Three motor leads, each 1.6 mm thick and 1.7 mm apart, lie side by side under a flat quadcopter arm and must be kept against it in the propeller's airflow. Measured inward along the arm from the motor's axis, the arm is 12.4 mm wide at 15 mm and 15 mm at 44 mm; the motor's spinning bell reaches out to 12.5 mm, with its top 4.5 mm below the arm, and a duct wall begins at about 46.8 mm. Each craft has four arms, which makes 8,000 covers a year.

At 8,000 a year a small moulded channel is the simplest answer. I choose clear polycarbonate: it is tough, and the leads can be inspected through it.

The three leads take 5.0 mm side by side and 1.6 mm in height. The channel is 7.8 mm wide and 1.8 mm deep inside, so they lie flat without being pinched. Walls of 1.1 mm bring the outside to 10 x 2.9 mm, narrower than the arm everywhere. The two rims, each 1.1 mm wide, are the bonding faces.

A length of 29 mm covers the run from 15 to 44 mm. That leaves 2.5 mm to the bell's edge and as much from the far corners to the duct wall. The sides lean by 1°, and the section is open on one side, which suits a plain two-part mould. At the ends the mould's halves shut on each other across the open channel. Square ends would give them no draft over the full 2.9 mm, and they would scrape at every closing. Both ends therefore lean by 4°, so that the channel's underside is 0.2 mm shorter at each end than the rims, which keep their 29 mm.

The model, in OpenSCAD:

```openscad
// Lead cover. x runs inward along the arm, from 0 at 15 mm from the motor's axis; z is up, with the arm's underside at 0.

$fn = 96;

DRAFT = 1;
SHUT_OFF = 4;  // at the ends, where the mould's halves shut on each other
CHANNEL_L = 29;
CHANNEL_W = 10;
CHANNEL_H = 2.9;
CHANNEL_T = 1.1;

// A closed outline that is symmetric about its upright axis.
function across(points) = concat(
    points,
    [for (i = [len(points) - 1 : -1 : 0]) [-points[i][0], points[i][1]]]
);

module channel_section() {
    w = CHANNEL_W / 2;
    t = CHANNEL_T;
    ease = CHANNEL_H * tan(DRAFT);
    polygon(across([
        [w - ease, -CHANNEL_H],
        [w, 0],
        [w - t, 0],
        [w - t - ease, t - CHANNEL_H]
    ]));
}

// The channel in side view; its ends lean, so the underside is shorter than the rims.
module channel_side() {
    lean = CHANNEL_H * tan(SHUT_OFF);
    polygon([
        [0, 0],
        [CHANNEL_L, 0],
        [CHANNEL_L - lean, -CHANNEL_H],
        [lean, -CHANNEL_H]
    ]);
}

intersection() {
    rotate([90, 0, 90])
        linear_extrude(height = CHANNEL_L)
            channel_section();
    rotate([90, 0, 0])
        linear_extrude(height = 2 * CHANNEL_W, center = true)
            channel_side();
}
```
